A hand-pushed stage has two stations 132 mm apart. This fixed part ends its travel at both and carries the spring plunger that marks them.

Requirements, from a datum on the base's top at the middle of the block:

- The stage's two rubber bumpers, 12 mm across, hang from its plate down to 1 mm above the base and arrive along x from either side, at y 0. At each station the near bumper's face stands at x 15.1, and it must touch after another 0.1 mm.
- The plunger is an M4 × 9 threaded body on the vertical axis at the datum. Its upper end stands 6.9 mm above the base, and it is turned from below through a hole in the base.
- The base has M3 threads at x ±9, y 0.
- The stage's plate passes 7 mm above the base. Its rails leave 35 mm free across y.
- Pushes are by hand, about 10 N. Reagent may drip on it.
- 200 a year.

The length follows from the bumpers: 30 mm puts both end faces at x ±15, which leaves the 0.1 mm asked for. One block therefore serves both stations.

It is 6 mm high, 1 mm below the passing plate. That gives the plunger 6 mm of M4 thread. Nothing clamps it there, and a seventh of a turn would use up the 0.1 mm between its body and the plate, so it is set with medium thread locker. The plunger's body stands 0.9 mm out of the top and reaches 2.1 mm into the base's hole.

The two M3 screws are countersunk, because cap heads would stand in the plate's way. A width of 14 mm covers the whole 12 mm bumper and stays well inside the rails.

The block is milled from 6061 plate with 2 mm corner radii, tumbled to break its edges, and anodised. The hand load is too small to affect any size.

The part in build123d (millimetres):

```python
"""Stop block."""

import math
from functools import cache
from types import SimpleNamespace as Sizes
from build123d import *

def grid(xs, ys):
    return [(x, y) for x in xs for y in ys]


def pair(offset):
    return [-offset, offset]


THREAD = {
    3: Sizes(pitch=0.5, core=2.5, clear=3.4, depth=8, bore=6.5, cap=5.5, button=5.7, sunk=6.72, key=2.5),
    4: Sizes(pitch=0.7, core=3.3, clear=4.5, depth=10, bore=8, cap=7, button=7.6, sunk=8.96, key=3),
    5: Sizes(pitch=0.8, core=4.2, clear=5.5, depth=13, bore=9.5, cap=8.5, button=9.5, sunk=11.2, key=4),
    6: Sizes(pitch=1, core=5, clear=6.6, depth=15, bore=11, cap=10, button=10.5, sunk=13.44, key=5),
}
POINT = 1 / math.tan(math.radians(59))  # length of a drill's point over its radius
STOP_L, STOP_W, STOP_H, STOP_SCREWS = 30, 14, 6, grid(pair(9), [0])
UP = (0, 0, 1)
RIGHT = (1, 0, 0)
REAR = (0, 1, 0)
CUT = Mode.SUBTRACT


def facing(normal, point, across=None):
    """A place whose z axis is the outward normal of a face."""
    return Location(Plane(origin=point, z_dir=normal, x_dir=across or (REAR if normal[0] else RIGHT)))


def on(normal, level, points, shift=(0, 0)):
    """Places on the face at level along its normal's axis; points are in the other two axes."""
    axis = [abs(n) for n in normal].index(1)
    spots = [[u + shift[0], v + shift[1]] for u, v in points]
    return [facing(normal, (*spot[:axis], level, *spot[axis:])) for spot in spots]


@cache
def turned(*profile):
    """A solid of revolution about z through (radius, z)."""
    with BuildPart() as body:
        with BuildSketch(Plane.XZ):
            Polygon(*profile, align=None)
        revolve(axis=Axis.Z)
    return body.part


def hole(*steps, lead_in=0, point=False):
    """A hole from z = 0 downward, as (diameter, depth) from its mouth."""
    first, profile, above = steps[0][0] / 2, [], lead_in
    for d, depth in steps:
        profile += [(d / 2, -above), (d / 2, -depth)]
        above = depth
    mouth = [(first + lead_in, 0)] if lead_in else []
    return turned((0, 0), *mouth, *profile, (0, -above - point * POINT * steps[-1][0] / 2))


def countersunk(d, through):
    return hole((THREAD[d].clear, through), lead_in=(THREAD[d].sunk - THREAD[d].clear) / 2)


with BuildPart() as block:
    with BuildSketch():
        RectangleRounded(STOP_L, STOP_W, 2)
    extrude(amount=STOP_H)
    Hole(4 / 2)
    with Locations(*on(UP, STOP_H, STOP_SCREWS)):
        add(countersunk(3, STOP_H), mode=CUT)

result = block.part
```
